We need the hard body of a plier handle, 120,000 a year, in one shape that fits both handles when turned over. Measured from the pivot, with x outward from the tool's centreline, it encloses a curved steel tang about 8 mm thick and 5 to 7.5 mm wide, whose centre runs through x = 9.5 at y = −38, 15.6 at −58, 21 at −84 and 20.2 at −112, ending at y = −132.5. A steel ear, 3 mm thick, stands out from the tang to x = 28.5 at y = −104. Soft material will cover the outer edge from y = −34 to −127, and the opposite handle's body comes equally close to the centreline when the tool is shut, where the two must not touch. The hand squeezes with 300 N near y = −95, often wet with salt water, and a 2 mm lanyard cord ties on at the rear. The maker's mould cores only pull out straight.

No straight core can leave a socket that follows this tang, so the body is injection moulded round the steel, which then also locks it against pulling off. Impact PP stands salt water and knocks, and a soft TPE bonds to it.

The body is 15 mm thick and symmetrical about its middle plane, where the mould parts, so one shape fits both sides. Faces have 1.5° of draft. A 2.5 mm wall separates the tang from the soft strip's recess, with a 9 mm gap at the ear so that the mould can hold it.

A guard flares outward at the front to stop the hand sliding forward. The inner side has a raised pad with a small slot. The pad stays 2 mm from the centreline, so two shut handles keep 4 mm between them. A 5.4 mm thick lug at the rear has a 3 mm hole for the cord.

CAD program (FreeCAD, mm):

```python
"""Grip."""

import FreeCAD as App
import Part
from FreeCAD import Vector
from math import copysign, degrees, radians, tan

NECK = [(0, -0.5, 11.2, 5.2, 0.6), (-9, 0.2, 11, 5.2, 0.9), (-18, 0.5, 10.6, 5, 1.5), (-26, 0.8, 10.3, 4.4, 1.8)]
TANG = [(-32, 2.4, 11.2, 4.1, 2), (-38, 5.7, 13.2, 4, 2), (-47, 8.7, 16, 3.9, 1.6), (-58, 12, 19.2, 3.8, 1.4),
        (-70, 15.6, 22.4, 3.8, 1.2), (-84, 18, 24, 3.8, 1.2), (-98, 18.2, 23.8, 3.8, 1.2), (-112, 17.2, 23.2, 3.8, 1.2),
        (-124, 16.5, 24, 3.8, 1.2), (-132.5, 19.5, 24.5, 2.9, 1.2)]
EAR_AT = (25.5, -104)
EAR_LONG = 9
EAR_R = 3
EAR_HALF = 1.5
FORGE_DRAFT = 7
GRIP_HALF, GRIP_EDGE, BACK_EDGE, SMALL_EDGE = 7.5, 1.4, 1.1, 0.4
MOULD_DRAFT = 1.5
GRIP_OUTLINE = [(3.8, -38.7, 1.6), (18.3, -18.7, 2), (36, -30, 2), (36, -138.8, 2), (11.8, -136.2, 13), (16.8, -80.5, 75)]
GRIP_BACK = [(-18, 19.5, 24), (-24, 17, 22.2), (-30, 13.5, 20.6), (-37, 11.3, 19.9), (-44, 12.2, 20.9),
             (-50, 13.7, 23.2), (-55, 15.1, 25.7), (-63, 17.1, 26.4), (-70, 18.8, 27.5), (-76, 19.8, 29.5),
             (-81, 20.2, 31), (-87, 20.4, 30.3), (-93, 20.4, 29.7), (-99, 20.2, 30.3), (-104, 19.9, 31.1),
             (-110, 19.6, 29.9), (-117, 19.2, 28.8), (-126, 19.8, 29.4), (-133, 20.5, 29.2), (-140, 21, 28.5)]
PAD_AT, PAD_ANGLE = (8.8, -53.5), 17
PAD_HIGH, PAD_HALF = 3.9, 5
PAD_OUTLINE = [(1, 16.5, 0), (-PAD_HIGH, 12.5, 7), (-PAD_HIGH, -13, 4), (1, -15.5, 0)]
SLOT_WIDE, SLOT_LONG = 1.8, 5.5  # in both pads and as deep as the pad
LUG_OUTLINE = [(14.5, -121, 0), (9.7, -138.6, 3.4), (24, -136.6, 0)]
LUG_HALF = 2.7
LANYARD_AT, LANYARD_D = (14, -134.7), 3
INLAY_OUTLINE = [(12, -33.5, 5), (36, -33.5, 0), (36, -128.5, 0), (21.6, -125, 7), (24.3, -77.5, 70)]
CORE_WALL, CORE_ROUND = 2.5, 4  # hard plastic between tang and inlay
WINDOW_LONG = 9  # gap in that wall, where the mould clamps the ear; the inlay fills it
KEY_AT, KEY_LONG, KEY_WIDE, KEY_HIGH, KEY_TIP = (14.8, -24.6), 12, 3.4, 7, 0.9


def across(y, points):
    """Points of a cross-section: sketch x is x, sketch y is z."""
    return [Vector(x, y, z) for x, z in points]


def forging():
    """The neck and tang of a lever as it leaves the dies."""
    draft = tan(radians(FORGE_DRAFT))
    sections = []
    for y, inner, outer, half, bevel in NECK + TANG:
        lean = (half - bevel) * draft
        inset = lean + 0.8 * bevel
        upper = [(outer - lean, half - bevel), (outer - inset, half), (inner + inset, half), (inner + lean, half - bevel)]
        lower = [(x, -z) for x, z in reversed(upper)]
        sections.append(Part.makePolygon(across(y, [(outer, 0), *upper, (inner, 0), *lower, (outer, 0)])))
    ear = slab(rectangle(EAR_LONG, 2 * EAR_R, EAR_R), EAR_HALF, draft=FORGE_DRAFT)
    ear = ear.translated(Vector(EAR_AT[0] + EAR_R - EAR_LONG / 2, EAR_AT[1], 0))
    return Part.makeLoft(sections, True, False, False, 8).fuse(ear)


def rectangle(length, width, radius=0):
    """Corners of a centred rectangle, each as x, y, radius."""
    x, y = length / 2, width / 2
    return [(x, y, radius), (-x, y, radius), (-x, -y, radius), (x, -y, radius)]


def drafted(corners, height, draft):
    """A prism with round corners that stands on the XY plane and narrows upwards."""
    inset = height * tan(radians(draft))
    rise = Vector(0, 0, height)
    points = [Vector(x, y, 0) for x, y, _ in corners]
    sides = list(zip(points, points[1:] + points[:1]))
    spin = copysign(1, sum(a.cross(b).z for a, b in sides))
    inward = [Vector(0, 0, spin).cross(b - a).normalize() for a, b in sides]

    bends = []  # for each corner the line where it begins, its round face and the line where it ends
    for i, point in enumerate(points):
        radius = corners[i][2]
        before, after = inward[i - 1], inward[i]
        mitre = (before + after) * (1 / (1 + before.dot(after)))
        if radius:
            axis = before.cross(after)
            reach = copysign(radius, axis.z * spin)  # negative in a hollow corner
            centre = point + mitre * reach
            start = centre - before * reach
            end = centre - after * reach
            first = (start, start + before * inset + rise)
            last = (end, end + after * inset + rise)
            bend = [Part.makeLine(*first).revolve(centre, axis, degrees(before.getAngle(after)))]
        else:
            first = last = (point, point + mitre * inset + rise)
            bend = []
        bends.append((first, bend, last))

    faces = []  # in order around the outline
    for i, (first, bend, _) in enumerate(bends):
        foot, top = bends[i - 1][2]
        next_foot, next_top = first
        if (next_foot - foot).Length > 1e-6:
            faces.append(Part.Face(Part.makePolygon([foot, next_foot, next_top, top, foot])))
        faces.extend(bend)

    caps = []
    for z in (0, height):
        edges = [e for f in faces for e in f.Edges if all(abs(v.Z - z) < 1e-6 for v in e.Vertexes)]
        caps.append(Part.Face(Part.Wire(edges)))
    return Part.makeSolid(Part.makeShell(faces + caps))


def slab(corners, half, edge=0, draft=MOULD_DRAFT):
    """An outline with round corners, drafted both ways from the parting plane, with rounded edges."""
    upper = drafted(corners, half, draft)
    part = upper.fuse(upper.mirror(Vector(0, 0, 0), Vector(0, 0, 1)))
    if edge:
        rims = [e for e in part.Edges if all(abs(abs(v.Z) - half) < 1e-6 for v in e.Vertexes)]
        part = part.makeFillet(edge, rims)
    return part


def rounded_back(rows):
    """A loft, flat above and below and round on its outer side, through rows of y, end of the flat, outer edge, half thickness."""
    sections = []
    for y, flat, edge, half in rows:
        x = edge + (edge - flat) / 15
        back = Part.BezierCurve()
        back.setPoles(across(y, [(flat, half), (x, half), (x, half / 3), (x, -half / 3), (x, -half), (flat, -half)]))
        rest = Part.makePolygon(across(y, [(flat, -half), (0, -half), (0, half), (flat, half)]))
        sections.append(Part.Wire([back.toShape(), *rest.Edges]))
    return Part.makeLoft(sections, True, False, False, 8)


def grip_form():
    """The outside of grip and inlay together."""
    pad = slab(PAD_OUTLINE, PAD_HALF, SMALL_EDGE)
    pad = pad.rotated(Vector(0, 0, 0), Vector(0, 0, 1), PAD_ANGLE).translated(Vector(*PAD_AT, 0))
    lanyard_hole = Part.makeCylinder(LANYARD_D / 2, 3 * GRIP_HALF, Vector(*LANYARD_AT, -1.5 * GRIP_HALF))
    form = slab(GRIP_OUTLINE, GRIP_HALF, GRIP_EDGE).common(
        rounded_back([(*row, GRIP_HALF + 0.1) for row in GRIP_BACK])
    )
    back = max((f for f in form.Faces if isinstance(f.Surface, Part.BSplineSurface)), key=lambda f: f.Area)
    return (
        form.makeFillet(BACK_EDGE, back.Edges)
        .fuse(pad)
        .fuse(slab(LUG_OUTLINE, LUG_HALF, SMALL_EDGE))
        .cut(lanyard_hole)
    )


def inlay_key():
    """A tongue that keys the inlay and cores out the finger guard from behind."""
    tip = KEY_WIDE / 2 - KEY_TIP
    slant = Part.Face(
        Part.makePolygon([Vector(x, y, -KEY_HIGH) for x, y in [(tip + 3, 4), (tip - 6, 4), (tip - 6, -8), (tip + 3, 4)]])
    ).extrude(Vector(0, 0, 2 * KEY_HIGH))
    return (
        drafted(rectangle(KEY_WIDE, KEY_HIGH, GRIP_EDGE), KEY_LONG, 0.5)
        .rotated(Vector(0, 0, 0), Vector(1, 0, 0), -90)
        .translated(Vector(0, -KEY_LONG, 0))
        .cut(slant)
        .rotated(Vector(0, 0, 0), Vector(0, 0, 1), PAD_ANGLE)
        .translated(Vector(*KEY_AT, 0))
    )


def inlay_room():
    window = slab(rectangle(2 * EAR_LONG, WINDOW_LONG), GRIP_HALF, draft=-MOULD_DRAFT).translated(Vector(*EAR_AT, 0))
    wall = rounded_back(
        [(y, outer - CORE_ROUND, outer + CORE_WALL, half + CORE_WALL) for y, _, outer, half, _ in TANG]
    ).cut(window)
    return slab(INLAY_OUTLINE, GRIP_HALF + 1, draft=-MOULD_DRAFT).cut(wall).fuse(inlay_key())


def pad_slot():
    return (
        drafted(rectangle(SLOT_LONG, SLOT_WIDE), PAD_HIGH + 1, 1)
        .rotated(Vector(0, 0, 0), Vector(0, 1, 0), 90)
        .translated(Vector(-PAD_HIGH - 1, 0, 0))
        .rotated(Vector(0, 0, 0), Vector(0, 0, 1), PAD_ANGLE)
        .translated(Vector(*PAD_AT, 0))
    )


grip = (
    grip_form()
    .cut(inlay_room())
    .cut(pad_slot())
    .cut(forging())  # moulded on the tang, as no straight core leaves a curved socket
)

result = grip
Part.show(result)
```
